- Small partition that bridges two cross walls in a drawer of emergency supplies. Staff must see at a glance what lies behind it.
- Cross walls: 3 mm thick, 150 mm high, 150 mm apart between centres, standing on the drawer's floor.
- Each has slots 3.4 mm wide, open at the top, reaching down to 75 mm above the floor.
- It should stand on the floor, level with the walls' top edges, and be moved by hand without tools.
- Load: light packs leaning on it.
- Indoors, wiped now and then.
- 6,000 a year, three in each cart.

Seeing through it decides the material: clear acrylic, injection moulded as a flat 3 mm plate, which fits the 3.4 mm slots with play.

The plate is 150 mm high, like the walls. Two slots, 150 mm apart, run up from its lower edge to 75.4 mm. The walls' slots end at 75 mm, so the plate rests on the floor with 0.4 mm to spare at the crossing, and all top edges are level. Its slots are 3.4 mm wide for the 3 mm walls.

At 176 mm long it runs 13 mm past each wall's centre. That leaves a leg about 11 mm wide outside each slot, which grips the wall from its far side and keeps the two walls at their distance. Corners are rounded to 3 mm, since they are handled in a hurry. The slots' upper ends are rounded to 0.5 mm, because at sharp corners there acrylic cracks when a leg is knocked or twisted. That still leaves the walls room: one in the middle of its slot clears the rounding by almost 0.2 mm.

CAD program (OpenSCAD, mm):

```openscad
// Subdivider, halved over two cross walls. Drawn lying flat: Y is the height above the drawer's floor, Z the thickness

$fn = 96;

WALL = 3;
TUB_R = 10;
DIVIDER_PITCH = 150;
DIVIDER_H = 150;
DIVIDER_PLAY = 0.4;
SLOT_R = 0.5;  // at the slots' upper ends, against cracks; the play leaves room for it

module rounded_rect(size, r) {
    offset(r = r)
        offset(delta = -r)
            square(size, center = true);
}

module slots() {
    for (x = [-DIVIDER_PITCH / 2, DIVIDER_PITCH / 2])
        translate([x, 0])
            rounded_rect([WALL + DIVIDER_PLAY, DIVIDER_H + 2 * DIVIDER_PLAY], SLOT_R);
}

module subdivider() {
    linear_extrude(height = WALL)
        difference() {
            translate([0, DIVIDER_H / 2])
                rounded_rect([DIVIDER_PITCH + 2 * TUB_R + 2 * WALL, DIVIDER_H], WALL);
            slots();
        }
}

subdivider();
```
